- Holds one end of a bicycle's front axle at the foot of a fork blade.
- Datum: the axle's centre, with "up" along the blade.
- Axle: 10 mm across, fitted from below. The hub's locknut bears on the inner face, and an M10 nut clamps from outside through a bush.
- The bush has a neck 15.6 mm across that reaches 2 mm inside the plane of the outer face. With slack nuts it must stop the axle from dropping out.
- The blade ends in a solid steel cone, 16 mm across at 18 mm above the axle and 25 mm across at 43. A slot 6.2 mm wide runs right across it from 18 to 33 mm. The part goes in there.
- Load: 1.3 kN upwards, half of 136 kg doubled for a bump.
- Two a year, for dry paved ground.

The cone's slot sets the thickness: 6 mm plate with 0.2 mm of play. I take S355, which welds to the cone, and laser-cut the outline.

The axle slot is 10.3 mm wide and open below, so the wheel drops in from underneath. Beside it stand legs almost 9 mm wide. A recess 16 mm across and 2 mm deep, milled in the outer face, takes the neck of the bush. The neck is wider than the slot, so the axle stays in until the nuts have backed off by more than 2 mm.

The recess leaves 4 mm of plate above the axle: 1,300/(10 × 4) = 33 MPa of bearing pressure.

The top fills the slot up to 33 mm and is 25 mm wide there, wider than the cone. Its edges stand proud on both sides, which gives the weld a corner to fill.

The part in FreeCAD (millimetres):

```python
"""Fork end."""

import math

import FreeCAD as App
import Part
from FreeCAD import Vector

FORK_END_T = 6
FRONT_AXLE_D = 10
AXLE_PLAY = 0.3
BLADE_D = 25
TIP_END = 18
TIP_SLOT = 15
AXLE_RECESS = (16, 2)  # the axle bush's neck sits in the fork end and keeps the wheel in with slack nuts (ISO 4210-2)


def outline(points):
    """A flat face through (x, y); a third number is that corner's radius."""
    corners = [Vector(x, y, 0) for x, y, r in points]
    arcs = []
    for i, b in enumerate(corners):
        r = points[i][2]
        into = (b - corners[i - 1]).normalize()
        out = (corners[(i + 1) % len(corners)] - b).normalize()
        half_turn = into.getAngle(out) / 2
        cut = r * math.tan(half_turn)
        middle = b + (out - into).normalize() * (r / math.cos(half_turn) - r)
        arcs.append((b - into * cut, middle, b + out * cut))

    edges = []
    for i, arc in enumerate(arcs):
        edges.append(Part.LineSegment(arcs[i - 1][2], arc[0]).toShape())
        edges.append(Part.Arc(*arc).toShape())
    return Part.Face(Part.Wire(edges))


def make_fork_end():
    half = [(14, -14, 4), (15, 6, 20), (BLADE_D / 2, TIP_END + TIP_SLOT, 1)]
    plate = outline(half + [(-x, y, r) for x, y, r in half[::-1]]).extrude(Vector(0, 0, FORK_END_T))

    r = (FRONT_AXLE_D + AXLE_PLAY) / 2
    slot_y = FRONT_AXLE_D / 2 - r
    slot = Part.makeBox(2 * r, slot_y + 20, FORK_END_T, Vector(-r, -20, 0))
    slot_end = Part.makeCylinder(r, FORK_END_T, Vector(0, slot_y, 0))
    recess = Part.makeCylinder(AXLE_RECESS[0] / 2, AXLE_RECESS[1], Vector(0, 0, FORK_END_T - AXLE_RECESS[1]))

    return plate.cut(slot.fuse(slot_end)).cut(recess).removeSplitter()


result = make_fork_end()
Part.show(result)
```
